Encloses a plug-in relay; pulled by hand with 60 N. 2,000,000 a year.
- Datum: case centre x = y = 0; z = 0 on the base's rim, 27 x 21.
- Base: plinth 24.9 x 18.8, 4.6 high; lugs at x = 0, 3.4 wide, undersides z = 2.3, tips y = ±9.95.
- Inside: leads to y = ±9.28; core rivet 4.4 diameter, z = 16.6, to x = 12.35; LED dome 3 mm at (7.5, 7.1), top z = 36.0.
- Flag: 15.8 wide; its rod, 1.1 diameter, 18.3 long, at x = −11.8, z = 10.4, may only turn and slide vertically. The flag must be seen from above.
- Cap: sits at z = 36.2, inside 24.2 x 18.2, 1.6 deep, but for the corner x < −2.4, y > −0.3, which lies on the roof. Loops 5.8 x 1.0 pass down at x = −1 (y = −3 to −4) and x = 6 (y = 3 to 4); their openings, 3.2 wide, end at z = 33.25. Lamp window 4.0 x 3.7 at (8.4, 6.5).
- Socket room 27.5 x 21.5; IP40.

Flag and lamp must show through a closed case, so I mould it in clear, flame-retardant polycarbonate, which is also tough enough to snap. Walls are 1 mm with 0.5° of draft.

Two windows, 4.4 mm wide, catch the base's lugs with 0.15 mm of play below them. At 60 N each lug bears on about 3.4 x 0.45 mm, 20 MPa. Two grip bars a side stand 0.2 mm proud, which keeps the width at 21.1 mm. Side slides in the mould form both windows and bars.

Inside, stepped corner ribs leave a groove that guides the flag's rod with about 0.05 mm of play. They run up to the roof, so they leave the mould along its pull. A channel in the rear wall clears the core's rivet.

The roof has two slots, each with a 0.3 mm tooth for the cap's loops, and ledges that centre the cap. A hollow makes room for the LED's dome, and a raised block above it carries the light into the cap's window.

CAD program (CadQuery, mm):

```python
"""Cover. The base's rim is at z = 7.4 here, so heights are 7.4 more than in the brief."""

import cadquery as cq
from math import cos, radians, sin, tan

DRAFT = 0.5
PIN_T = 0.5
NC_X = -9.7
NO_X = NC_X + 4.1
COMMON_X = NO_X + 6.3
COIL_X = COMMON_X + 6.35
LENGTH, WIDTH, HEIGHT, CORNER = 27, 21, 46.4, 0.7
RIM_Z = 7.4
LUG_Z = 9.7
PLAY, CLOSE = 0.1, 0.05  # a side; the flag's guides and the cap's seat are close
WALL, ROOF_Z = 1.0, 43.6
CATCH_W, CATCH_H, CATCH_PLAY = 4.4, 1.9, 0.15
GRIP_L, GRIP_H, GRIP_Z = 14.8, 2.0, (22.2, 31.0)
GUIDE_X, GUIDE_Y, GUIDE_Z = -10.4, 8.6, (16.8, 19.7, 32.6)
CHANNEL_W, CHANNEL_Z = 6.6, 30.3
CAP_L, CAP_W, CAP_WALL = 26.6, 20.6, 1.2
STEP_X = -3.4
LAMP_WINDOW, LAMP_WINDOW_SIZE = (8.4, 6.5), (4.0, 3.7)
CLIPS, CLIP_Y, CLIP_W, CLIP_T = [(-1, -1), (6, 1)], 4.0, 5.8, 1.0  # x and side
BARB = 0.3
BARB_W = 2.6
BARB_Z = 40.7
ROD_X = -11.8
ROD_D = 1.1
HOLDER_Z = (31.2, 33.0, 35.1, 38.2)
LEAD_D = 0.5
LEAD_X = COIL_X - (PIN_T + LEAD_D) / 2
LED_D, LED_H, LED_PITCH, LED_Y, LED_TURN = 3.0, 5.2, 2.54, 7.9, radians(40)  # T-1
LED_LEGS = [(LEAD_X, LED_Y), (LEAD_X + LED_PITCH * cos(LED_TURN), LED_Y - LED_PITCH * sin(LED_TURN))]
LED_AT = [sum(v) / 2 for v in zip(*LED_LEGS)]
SIDES = (-1, 1)


def span(x, y, z):
    """A block between pairs of limits."""
    size = [abs(b - a) for a, b in (x, y, z)]
    return cq.Workplane("XY").box(*size, centered=False).translate((min(x), min(y), min(z)))


ceiling, ledge, ledge_top = ROOF_Z - WALL, CAP_W / 2 - CAP_WALL - CLOSE, HEIGHT - CAP_WALL - PLAY
ledge_end = CAP_L / 2 - CAP_WALL - 2 * PLAY

rim = cq.Workplane("XY", origin=(0, 0, RIM_Z))
outline = cq.Sketch().rect(LENGTH, WIDTH).vertices().fillet(CORNER)
cavity = rim.rect(LENGTH - 2 * WALL, WIDTH - 2 * WALL).extrude(ceiling - RIM_Z, taper=DRAFT)
cover = (
    rim.placeSketch(outline)
    .extrude(ROOF_Z - RIM_Z, taper=DRAFT)
    .cut(cavity)
    .edges()
    .filter(lambda e: abs(e.Center().z - ceiling) < PLAY)
    .fillet(0.3)
)

# channel that clears the core's rivet
channel = (
    cq.Workplane("XY", origin=(LENGTH / 2 - WALL - 0.35, 0, RIM_Z))
    .rect(1, CHANNEL_W)
    .extrude(CHANNEL_Z - RIM_Z, taper=DRAFT)
)
cover = cover.cut(channel)

# Stepped corner ribs, drawn at the ceiling and narrowing downwards;
# the groove before the lowest step guides the flag's rod
groove = ROD_X + ROD_D / 2 + CLOSE
steps = [(groove, GUIDE_X), (WALL - 0.1 - LENGTH / 2, GUIDE_X - 0.2), (GUIDE_X - 0.2, GUIDE_X + 0.6)]
for n, (z, (front, back)) in enumerate(zip(GUIDE_Z, steps)):
    y = GUIDE_Y - 0.05 * n - (z - GUIDE_Z[0]) * tan(radians(DRAFT))
    spread = 2 * (ceiling - z) * tan(radians(DRAFT))
    for s in SIDES:
        top = cq.Plane(origin=((front + back) / 2, s * (y + 0.5), ceiling), xDir=(1, 0, 0), normal=(0, 0, -1))
        rib = cq.Workplane(top).rect(back - front + spread, 1 + spread).extrude(ceiling - z, taper=DRAFT)
        cover = cover.union(rib)
for s in SIDES:  # lead-in for the rod
    lead_in = (
        cq.Workplane("XZ", origin=((groove + GUIDE_X) / 2, s * (GUIDE_Y + 0.55), GUIDE_Z[0]))
        .circle((GUIDE_X - groove) / 2 - 0.05)
        .extrude(0.5, both=True)
    )
    cover = cover.union(lead_in)

for s in SIDES:
    for z in GRIP_Z:
        y = WIDTH / 2 - (z - RIM_Z) * tan(radians(DRAFT))
        cover = cover.union(
            span((-GRIP_L / 2, GRIP_L / 2), (s * (y - 0.2), s * (y + 0.2)), (z - GRIP_H / 2, z + GRIP_H / 2))
        )
cover = cover.cut(span((-CATCH_W / 2, CATCH_W / 2), (-WIDTH, WIDTH), (LUG_Z - CATCH_PLAY, LUG_Z + CATCH_H)))

for s, start in zip(SIDES, (-ledge_end, STEP_X + 2)):  # ledges inside the cap
    cover = cover.union(span((start, ledge_end), (s * (ledge - WALL), s * ledge), (ROOF_Z, ledge_top)))

for x, s in CLIPS:  # slots with a tooth, for the cap's clips
    slot = span(
        (x - CLIP_W / 2 - PLAY, x + CLIP_W / 2 + PLAY),
        (s * (CLIP_Y - CLIP_T - BARB - PLAY), s * (CLIP_Y + PLAY)),
        (ceiling, ROOF_Z),
    )
    tooth = [(-BARB, BARB_Z), (WALL, BARB_Z), (WALL, ROOF_Z), (PLAY, ROOF_Z), (-BARB, ceiling)]
    barb = (
        cq.Workplane("YZ", origin=(x, 0, 0))
        .polyline([(s * (CLIP_Y + y), z) for y, z in tooth])
        .close()
        .extrude(BARB_W / 2, both=True)
    )
    cover = cover.cut(slot).union(barb)

# light guide
lamp = cq.Workplane("XY", origin=(*LAMP_WINDOW, ROOF_Z))
cover = cover.union(lamp.box(*[size - 2 * PLAY for size in LAMP_WINDOW_SIZE], 2, centered=(True, True, False)))
cover = cover.union(lamp.box(*[size + 0.8 for size in LAMP_WINDOW_SIZE], WALL, centered=(True, True, False)))

# room for the LED's dome
dome = cq.Workplane("XY", origin=(*LED_AT, HOLDER_Z[-1] + LED_H - LED_D / 2)).sphere(LED_D / 2 + 0.4)
cover = cover.cut(dome)

result = cover
```
